This is the inner wall of a pool robot's right track: it carries two wheels, a gear, one brush end and the outer cover. 10,000 a year, in pool water and sun.

Depths run outward from the robot's middle, positions rearward (R) and up (U) from the front axle, in mm.
- Hull face at 129, ABS, shrinking differently from your part. Five 8.4 bosses reach 136, at R16 U38, R53 U-41, R90 U42, R255 U42, R305 U-32. A 13.2 hole at R33.8 U-9.1 locates you.
- An 8 mm gear pin stands in that same place.
- Motor gear hub, 16 across: R80.2 U-21.5.
- Brush bush, 20 across, face at 122: R-25.9 U-25.
- Wheels: R0 and R299.7. Their keyed bushes span 142 to 174.5, bore 16.3 tapering 0.5° a side; 90 N each at 158. A disc on each axle's end, at 174.5, keeps the wheel on: a 4.2 x 16 thread-forming screw in its middle, and two 2.6 pegs, 3 long, 6 from the axis.
- Track teeth run 55.5 from the centreline.
- Cover: lands at 168, clips at R130 and R214, U±34.

All these seats must keep their places to one another, so I mould them as one piece, in ASA because of the sun. Everything is drawn along the axles.

The plate is a shallow tray with a 3 mm floor and a rim for stiffness. One 13 mm boss enters the hull's hole, holds the gear pin and locates the frame. The five screw cups are slots that point at that boss, with play that grows from 0.4 mm by 0.0025 mm for each millimetre of distance. The farthest gets 1.1 mm each way, so unequal shrinkage can't strain the frame.

The axles are cored to 11.4 mm at the root. There 90 N x 26 mm / 330 mm³ = 7 MPa. Three ribs brace each axle, and a lug at its foot keys the bush.

Between the wheels a hollow stand rises to 168 mm. It has four windows for the cover's clips, two 4 mm holes that flood and drain it, and sides 1.2 to 1.7 mm from the track's teeth, so it also supports a sagging track.

The part in build123d (millimetres):

```python
"""Right frame. From the front axle x runs to the rear; z is the depth from the robot's middle. The mirroring at the end leaves y pointing down, so U38 lies at y = -38."""

import math
from build123d import *

BAND_R = 63
BAND = 4
TRACK_RIBS = 50
WHEEL_TEETH, TRACK_TEETH = 39, 2 * TRACK_RIBS
PITCH_R = BAND_R - BAND / 2  # the band bends about its middle, so its teeth have one pitch there
TRACK_PITCH = 2 * math.pi * PITCH_R / WHEEL_TEETH
WHEELBASE = (TRACK_TEETH - WHEEL_TEETH) * TRACK_PITCH / 2
FRAME_IN, FRAME_OUT, FRAME_R = 129, 141, 62
MODULE = 2
RING_TEETH, PINION_TEETH, BRUSH_TEETH, GEAR_TEETH = 50, 15, 14, 24
PINION_WAY = MODULE * (RING_TEETH - PINION_TEETH) / 2
DRIVE_ANGLE, BRUSH_ANGLE = -15, 224


def polar(r, degrees):
    return r * math.cos(math.radians(degrees)), r * math.sin(math.radians(degrees))


STEP_AT = polar(PINION_WAY, DRIVE_ANGLE)  # places on a side, from the front axle
MOTOR_AT = polar(PINION_WAY + MODULE * GEAR_TEETH, DRIVE_ANGLE)
BRUSH_AT = polar(MODULE * (RING_TEETH - BRUSH_TEETH) / 2, BRUSH_ANGLE)
GEAR_IN = 133
AXLE_D = 16.4
AXLE_END = 174.5
BUSH_FOOT = 142
PIN_D = 8
PIN_IN = 121
PIN_BOSS = 13
FRAME_SCREWS, FRAME_BOSS, AXLE_RIBS = [(16, 38), (53, -41), (90, 42), (255, 42), (305, -32)], 136, (90, 180, 285)
FRAME_PLAY = (0.4, 0.0025)  # each way along a screw's slot, and more for each mm from the gear pin
GEAR_HUB = 16
STAND, STAND_TOP, STAND_VENTS, AIR_D = (112, 232, -54.5, 54.5), 168, [(172, -47.5), (172, 47.5)], 4
CLIPS, CLIP_W, CLIP_T, BARB = [(x, y) for x in (130, 214) for y in (-34, 34)], 16, 2, 0.8
HOLDER_IN, HOLDER_D = 122, 52
BRUSH_SEAT = 20
WALL = 2.5
HULL = 3
BIG = (3.2, 4.5, 8.4)


def tan(degrees):
    return math.tan(math.radians(degrees))


def outline(points, z=0.0, radius=0):
    """A polygon at height z; radius is one for all corners, or one for each."""
    face = Face(Wire.make_polygon([(x, y, z) for x, y in points]))
    for (x, y), r in zip(points, radius if isinstance(radius, list) else [radius] * len(points)):
        if r:
            face = face.fillet_2d(r, [face.vertices().sort_by_distance((x, y, z))[0]])
    return face.outer_wire()


def grown(points, by):
    """An anticlockwise polygon with its sides moved outward."""
    out = []
    for a, b, c in zip(points[-1:] + points[:-1], points, points[1:] + points[:1]):
        m, n = (Vector(q[1] - p[1], p[0] - q[0]).normalized() for p, q in ((a, b), (b, c)))
        way = (m + n) * (by / (1 + m.dot(n)))
        out.append((b[0] + way.X, b[1] + way.Y))
    return out


def ruled(*wires):
    return Solid.make_loft(wires, ruled=True)


def block(x0, x1, y0, y1, z0, z1, r=0, draft=1):
    """A box with round corners that has these sizes at z0 and narrows by its draft toward z1."""
    corners, lean = [(x0, y0), (x1, y0), (x1, y1), (x0, y1)], abs(z1 - z0) * tan(draft)
    return ruled(outline(corners, z0, r), outline(grown(corners, -lean), z1, r and max(r - lean, 0.3)))


def peg(d, z0, z1, at=(0, 0), draft=0.75):
    """A round boss or hole of diameter d at z0 that narrows by its draft toward z1."""
    plane, h = Plane((*at, z0), z_dir=(0, 0, 1 if z1 > z0 else -1)), abs(z1 - z0)
    return Solid.make_cone(d / 2, d / 2 - h * tan(draft), h, plane) if draft else Solid.make_cylinder(d / 2, h, plane)


def pilot(size, z0, z1, at=(0, 0)):
    """The hole for a thread-forming screw, from its mouth at z0."""
    return peg(size[0] + 0.1, z0, z1, at, 0.5)


def lead_in(d, z, way, at=(0, 0)):
    """A chamfer at the mouth z of a bore that runs up (1) or down (-1)."""
    return peg(d + 1.2, z, z + way * 0.9, at, 45)


def stadium(r, z, w=WHEELBASE):
    """The outline of a track side, at radius r from both axles, or of a slot whose centres are w apart."""
    return Wire([
        Edge.make_line((0, -r, z), (w, -r, z)), Edge.make_three_point_arc((w, -r, z), (w + r, 0, z), (w, r, z)),
        Edge.make_line((w, r, z), (0, r, z)), Edge.make_three_point_arc((0, r, z), (-r, 0, z), (0, -r, z))])


def slab(x0, x1, y0, y1, z0, z1):
    return Solid.make_box(abs(x1 - x0), abs(y1 - y0), abs(z1 - z0), Plane((min(x0, x1), min(y0, y1), min(z0, z1))))


def frame_hollows():
    """What is cored out of a track frame from its inner face."""
    x0, x1, y0, y1 = STAND
    stand = block(x0 + WALL, x1 - WALL, y0 + WALL, y1 - WALL, FRAME_IN - 1, STAND_TOP - WALL, 6)
    return [stand.fillet(WALL / 2, stand.faces().sort_by(Axis.Z)[-1].edges()),
        *(peg(AXLE_D - 5, FRAME_IN - 1, AXLE_END - 17, (x, 0), 0.5) for x in (0, WHEELBASE))]


def frame_slot(at, d, z0, z1, draft=0.75):
    """A peg at a frame screw, drawn out toward the gear pin, which locates the frame: frame and chassis don't shrink alike."""
    way = Vector(at) - Vector(STEP_AT)
    play = FRAME_PLAY[0] + FRAME_PLAY[1] * way.length
    slot = ruled(stadium(d / 2, z0, 2 * play), stadium(d / 2 - abs(z1 - z0) * tan(draft), z1, 2 * play))
    return slot.moved(Plane(at, x_dir=way, z_dir=(0, 0, 1)).location * Pos(-play, 0))


def bush_key(play=0.0):
    """The lug that keeps a brush bush from turning; with play, the notch for it."""
    return block(BRUSH_SEAT / 2 - 1, BRUSH_SEAT / 2 + 1.6 + play, -2 - play, 2 + play, HOLDER_IN, HOLDER_IN + 2 + play)


def make_left_frame():
    """The inner wall of a track side, with the axles and the gears' seats."""
    face, neck = FRAME_IN + HULL, AXLE_END - 14.5
    with BuildPart() as frame:
        add(ruled(stadium(FRAME_R - 0.3, FRAME_IN), stadium(FRAME_R, FRAME_OUT)))
        chamfer(frame.faces().sort_by(Axis.Z)[0].edges(), 1)
        tray = ruled(stadium(FRAME_R - 2.9, face), stadium(FRAME_R - 2.3, FRAME_OUT + 1))
        add(tray.fillet(WALL / 2, tray.faces().sort_by(Axis.Z)[0].edges()), mode=Mode.SUBTRACT)

        # The brush's holder, and in it the seat of the bush
        holder = peg(HOLDER_D - 1, FRAME_IN + 1, HOLDER_IN, BRUSH_AT, 3)
        add(holder.fillet(2, holder.faces().sort_by(Axis.Z)[0].edges()))
        add(peg(HOLDER_D - 7, face + 0.5, HOLDER_IN + WALL, BRUSH_AT, 3), mode=Mode.SUBTRACT)
        add(peg(BRUSH_SEAT + 5.5, HOLDER_IN + 1, face, BRUSH_AT))
        add([peg(BRUSH_SEAT, HOLDER_IN, face, BRUSH_AT, 0), lead_in(BRUSH_SEAT, HOLDER_IN, 1, BRUSH_AT), bush_key(0.15).translate(BRUSH_AT)],
            mode=Mode.SUBTRACT)

        # A stand that carries the cover, and the track between the wheels
        add(block(*STAND, FRAME_IN + 1, STAND_TOP, 8.5))

        # Axles that stand on three ribs and end in four round a screw boss, with lugs that key the bush
        rib = block(AXLE_D / 2 - 2, FRAME_R - 1.5, -1.1, 1.1, face - 0.5, FRAME_OUT - 1)
        add([shape for a in AXLE_RIBS for shape in (rib.rotate(Axis.Z, a), rib.rotate(Axis.Z, 180 - a).translate((WHEELBASE, 0)))])
        for x in (0, WHEELBASE):
            axle = peg(AXLE_D, face, AXLE_END, (x, 0), 0.5)
            add([axle & slab(x - 9, x + 9, -9, 9, face, neck), peg(BIG[2], neck, AXLE_END, (x, 0), 0.5)])
            add([axle & block(x - a, x + a, -b, b, neck, AXLE_END, draft=0.5) for a, b in ((1.2, 9), (9, 1.2))])
            add(block(x - 1.5, x + 1.5, -11, 11, face, BUSH_FOOT + 4, draft=0.5))
            add(pilot(BIG, AXLE_END, neck - 5, (x, 0)), mode=Mode.SUBTRACT)

        # A boss for the gear pin, slotted cups over the chassis's screw bosses, a hole that steadies the motor gear's hub, and the clips' windows
        add([peg(PIN_BOSS, FRAME_IN, PIN_IN, STEP_AT), peg(PIN_BOSS, face, GEAR_IN - 0.2, STEP_AT)])
        add([frame_slot(at, BIG[2] + 4.8, face, FRAME_BOSS + WALL) for at in FRAME_SCREWS])
        add(frame_hollows(), mode=Mode.SUBTRACT)
        add([peg(PIN_D - 0.08, PIN_IN, GEAR_IN, STEP_AT, 0), lead_in(PIN_D, GEAR_IN - 0.2, -1, STEP_AT)], mode=Mode.SUBTRACT)
        for at in FRAME_SCREWS:
            add([frame_slot(at, BIG[2] + 0.4, FRAME_IN, FRAME_BOSS), frame_slot(at, BIG[2] + 1.6, FRAME_IN, FRAME_IN + 0.9, 45),
                frame_slot(at, BIG[1], FRAME_BOSS, FRAME_OUT, 0)], mode=Mode.SUBTRACT)
        with BuildSketch(Plane.XY.offset(FRAME_IN)):
            with Locations(MOTOR_AT):
                Circle(GEAR_HUB / 2 + 0.3)
        extrude(amount=HULL, mode=Mode.SUBTRACT)
        window = CLIP_T + BARB + 0.45
        with BuildSketch(Plane.XY.offset(STAND_TOP)):
            with Locations(*[(x, y - math.copysign(window / 2 - 0.15, y)) for x, y in CLIPS]):
                Rectangle(CLIP_W + 0.6, window)
            with Locations(*STAND_VENTS):  # the stand floods and drains through these
                Circle(AIR_D / 2)
        extrude(amount=-4, mode=Mode.SUBTRACT)
    return frame.part


with BuildPart() as frame:
    add(make_left_frame().mirror(Plane.XZ))

result = frame.part
```
